- Takes the torque off the motor that drives a floor robot's brush roller.
- All heights count from the gear case's motor-side face.
- Motor shaft: 2.3 mm, with a flat 0.8 mm from its axis between 9.0 and the shaft's end at 13.6. The flat starts at a shoulder.
- It meshes with a PA6 wheel of 33 teeth, module 0.8, pressure angle 20°, shifted by -0.3 modules, from 9.4 to 13.4. The shafts are 18.4 mm apart.
- The cover's inside is at 14.
- 13 mN m at 9,900 rpm; about 57 mN m when hair stalls the roller.
- Greased and closed in. It must stay on the shaft for life.
- 100,000 a year.

With 18.4 mm between the shafts the tooth count follows: 2 × 18.4/0.8 - 33 = 13. A shift of +0.3 modules matches the wheel's and keeps 13 teeth from being undercut.

The teeth are lightly loaded: 57 mN m on a pitch radius of 5.2 mm is 11 N. The shaft's flat is the harder spot. It is 1.64 mm wide, and pressure builds toward one edge. Over the 4.2 mm that the bore's chamfer leaves, that is 57 / (0.82² × 4.2 / 3) = 61 MPa at a stall, near what acetal bears. So the pinion uses all 4.6 mm of the flat, from the shoulder to the shaft's end. That also covers the wheel's full width. The shoulder doesn't locate it: the chamfer is wider than the shaft and would let the pinion slide 0.3 mm too far, to 13.3, just short of the wheel's top. So a flat punch presses it on until it is flush with the shaft's end.

The bore is 0.02 mm tighter than the shaft and holds by its press fit; spur teeth don't push it along. Acetal relaxes, so the fit may loosen over the years, but the cover stops a loose pinion after 0.4 mm, still on the flat and across the whole wheel. A chamfer at the mouth starts it straight. It is precision moulded in acetal, which runs well against the PA6 wheel.

The part in CadQuery (millimetres):

```python
"""Roller pinion."""

import math
import cadquery as cq


def polar(radius, angle):
    return radius * math.cos(math.radians(angle)), radius * math.sin(math.radians(angle))


ROLLER_STAGES = [(0.8, 13, 33), (0.8, 12, 36)]
SHIFT, TOOTH_THINNING = 0.3, 0.08  # in modules
TIERS = [(2.6, 5.6), (6, 9), (9.4, 13.4)]  # the three layers of gears in a case
COVER_TOP = 16
ROLLER_MOTOR = dict(d=27.7, length=38, shaft=2.3, out=13.6, flat=9, spigot=10, pitch=16, thread=2.5)


def flatted(shaft, tight=0):
    """The section of a motor's D-cut shaft, or of a bore that is so much tighter. The flat drives."""
    radius, flat = (shaft - tight) / 2, 0.35 * shaft - tight / 2
    y = math.sqrt(radius**2 - flat**2)
    return cq.Workplane("XY").moveTo(flat, y).threePointArc((-radius, 0), (flat, -y)).close()


def teeth(module, count, start):
    """Involute teeth of 20 degrees. A pinion has a tooth toward +x."""
    pressure = math.radians(20)
    pitch = module * count / 2
    base, tip, root = pitch * math.cos(pressure), pitch + module * (1 + SHIFT), pitch - module * (1.25 - SHIFT)
    involute = lambda angle: math.tan(angle) - angle
    thick = (math.pi / 2 + 2 * SHIFT * math.tan(pressure) - TOOTH_THINNING) / count + involute(pressure)
    half = lambda radius: math.degrees(thick - involute(math.acos(min(base / radius, 1))))
    low = max(base, root)
    flank, step = (low, (low + tip) / 2, tip), 360 / count
    sketch = cq.Workplane("XY", origin=(0, 0, start)).moveTo(*polar(low, -half(low)))
    for k in range(count):
        middle = k * step
        up = [polar(radius, middle - half(radius)) for radius in flank]
        down = [polar(radius, middle + half(radius)) for radius in flank[::-1]]
        if k:
            sketch = sketch.lineTo(*up[0])
        sketch = (
            sketch.threePointArc(up[1], up[2])
            .lineTo(*down[0])
            .threePointArc(down[1], down[2])
            .lineTo(*polar(root, middle + half(low)))
            .lineTo(*polar(root, middle + step - half(low)))
        )
    return sketch.close()


def lead_in(diameter, mouth, size):
    """The chamfer of a hole that runs up from its mouth."""
    return (
        cq.Workplane("XZ")
        .polyline([
            (0, mouth),
            (diameter / 2 + size, mouth),
            (diameter / 2 - 0.1, mouth + size + 0.1),
            (0, mouth + size + 0.1),
        ])
        .close()
        .revolve(360, (0, 0, 0), (0, 1, 0))
    )


module, count, _ = ROLLER_STAGES[0]
bottom, top = TIERS[2][0] - 0.4, TIERS[2][1] + 0.2

result = (
    teeth(module, count, bottom)
    .extrude(top - bottom)
    .cut(flatted(ROLLER_MOTOR["shaft"], 0.02).extrude(COVER_TOP))
    .cut(lead_in(ROLLER_MOTOR["shaft"], bottom, 0.3))
)
```
